At one end of a brazed aluminium cooler, this header leads hot oil and compressed air into separate groups of flat tubes. Datum: the cooler's middle; x outward, y along the header, in mm.

A tube plate, 414 long and 60 high, has its outer face at x 179. The tubes are 50 high and stand 2 out of it. Partitions 4 thick cross the header at y −84, −70 and 56, and plates close it at ±205. Air lies below −84, oil above −70. The room between must show any leak outside.

Four threaded bosses with 28 mm spigots are welded in after the furnace, their faces at x 218: air inlet at y −161, pressure sensor at −103, oil outlet at 0, oil inlet at 130. The furnace leaves the metal soft, with a yield of about 50 MPa. Pressure is up to 10 bar, temperature up to 105 °C. We need 400 a year.

The header is a channel, open toward the tube plate. Extruded 6063 gives that section in one piece, and the alloy can be both brazed and welded. It is sawn to 414 mm, the length of the plate.

The channel is 60 mm high with 4.5 mm sides, which leaves 51 mm inside for the 50 mm tubes. The back is much thicker, 11 mm, because it is flat and the metal is soft. Taken as simply supported, it sees 0.75 × 1.0 × 51² / 11² = 16 MPa at 10 bar; doubled at the edge of a port, that is 32 MPa. At the sides' 4.5 mm it would be 96 MPa and would yield. Fillets of 10 mm strengthen the inner corners.

Four 28.1 mm holes are milled for the bosses. A 3 mm hole at y −77 opens the room between the two partitions to the outside. If either one leaks, oil or air shows there instead of mixing.

The model, in build123d:

```python
"""Inlet header. Its origin lies 190.5 outward from the cooler's middle, level with it, and outward is -x here."""

import math
from collections import namedtuple
from build123d import *

HOME = Location()
CUT = Mode.SUBTRACT
DRILL_POINT = 140
NOTCH_Y = -139
COOLER_Y = -36
TUBES = 26
TUBE_W = 4
FIN_H = 10
HEADER_W, HEADER_H, HEADER_WALL, HEADER_BACK, HEADER_FILLET = 31, 60, 4.5, 11, 10  # sized for metal that the furnace has left soft
TUBE_PLATE_T = 4
SIDE_BAR_W = 20
CORE_W = TUBES * TUBE_W + (TUBES + 1) * FIN_H
AIR_BAFFLE_Y = (-84, -70)
AIR_IN_Y = -161
OIL_IN_Y = 130
OIL_OUT_Y = 0
BOSS_HOLE = 28.1


def rounded_path(points, radii, closed=False):
    """Lines from point to point, with an arc at each corner that has a radius."""
    points, corners = [Vector(p) for p in points], []
    for k, (p, radius) in enumerate(zip(points, radii)):
        if not radius:
            corners.append((p, None, p))
            continue
        back, on = (points[k - 1] - p).normalized(), (points[(k + 1) % len(points)] - p).normalized()
        half = math.acos(back.dot(on)) / 2
        leg = radius / math.tan(half)
        corners.append((p + back * leg, p + (back + on).normalized() * (radius / math.sin(half) - radius), p + on * leg))
    edges = []
    for k, (start, middle, end) in enumerate(corners):
        if middle is not None:
            edges.append(Edge.make_three_point_arc(start, middle, end))
        following = corners[(k + 1) % len(corners)][0]
        if (closed or k < len(corners) - 1) and (following - end).length > 1e-6:
            edges.append(Edge.make_line(end, following))
    return edges


def outline(points):
    """A closed outline in XY from (x, y) or (x, y, corner radius)."""
    return Wire(rounded_path([p[:2] for p in points], [p[2] if len(p) > 2 else 0 for p in points], closed=True))


def prism(wires, z0, z1, mode=Mode.ADD, place=HOME, pierced=()):
    """Extrudes one outline, or each of several, from z0 to z1."""
    add([place * Pos(0, 0, z0) * Solid.extrude(Face(w, list(pierced)), (0, 0, z1 - z0)) for w in (wires if isinstance(wires, list) else [wires])], mode=mode)


def bosses(d, starts, direction, length, mode=Mode.ADD):
    add([Solid.make_cylinder(d / 2, length, Plane(Vector(p), z_dir=direction)) for p in starts], mode=mode)


def bores(d, starts, direction, depth):
    bosses(d, starts, direction, depth, CUT)


Hole = namedtuple("Hole", "mouths along d depth end finish size length", defaults=(None, None, 0))


def drilled(d, depth, mouths, along, end="point"):
    """Holes at full diameter to a depth; they end in the drill's "point", "flat" or "through"."""
    return Hole([Vector(m) for m in mouths], Vector(along), d, depth, end)


def drill(table):
    for hole in table:
        r, point = hole.d / 2, hole.d / 2 / math.tan(math.radians(DRILL_POINT / 2)) * (hole.end == "point")
        wall = [(hole.size[0] / 2, 0), (hole.size[0] / 2, hole.length)] if hole.finish else []
        wall += [(r, hole.length), (r, hole.depth)] * (hole.depth > hole.length)
        cutter = Solid.revolve(Plane.XZ * Face(outline([(0, 0), *wall, (0, hole.depth + point)])), 360, Axis.Z)
        add([Plane(mouth, z_dir=hole.along).location * cutter for mouth in hole.mouths], mode=CUT)


HEADER_HALF = CORE_W / 2 + SIDE_BAR_W


def header_section(side):
    """The corners (z, x, radius) of a channel that is open toward the tubes."""
    lip, back = side * (TUBE_PLATE_T - HEADER_W / 2), side * HEADER_W / 2
    half = [(HEADER_H / 2, back, 3), (HEADER_H / 2, lip, 0), (HEADER_H / 2 - HEADER_WALL, lip, 0), (HEADER_H / 2 - HEADER_WALL, back - side * HEADER_BACK, HEADER_FILLET)]
    return (half + [(-z, *rest) for z, *rest in half[::-1]])[::-side]


def tell_tale(side):
    """It vents the room between air and oil, so that a leak shows outside."""
    return [drilled(3, HEADER_BACK, [(side * HEADER_W / 2, sum(AIR_BAFFLE_Y) / 2, 0)], (-side, 0, 0), "through")]


def make_header(side, ports):
    with BuildPart() as header:
        prism(outline(header_section(side)), -HEADER_HALF, HEADER_HALF, place=Plane.ZX.location)
        bores(BOSS_HOLE, [(0, y, 0) for y in ports], (side, 0, 0), HEADER_W)
        drill(tell_tale(side))
    return header.part


AIR_OUT_Y = NOTCH_Y - COOLER_Y
INLET_HEADER = (-1, (AIR_IN_Y, AIR_OUT_Y, OIL_OUT_Y, OIL_IN_Y))

result = make_header(*INLET_HEADER)
```
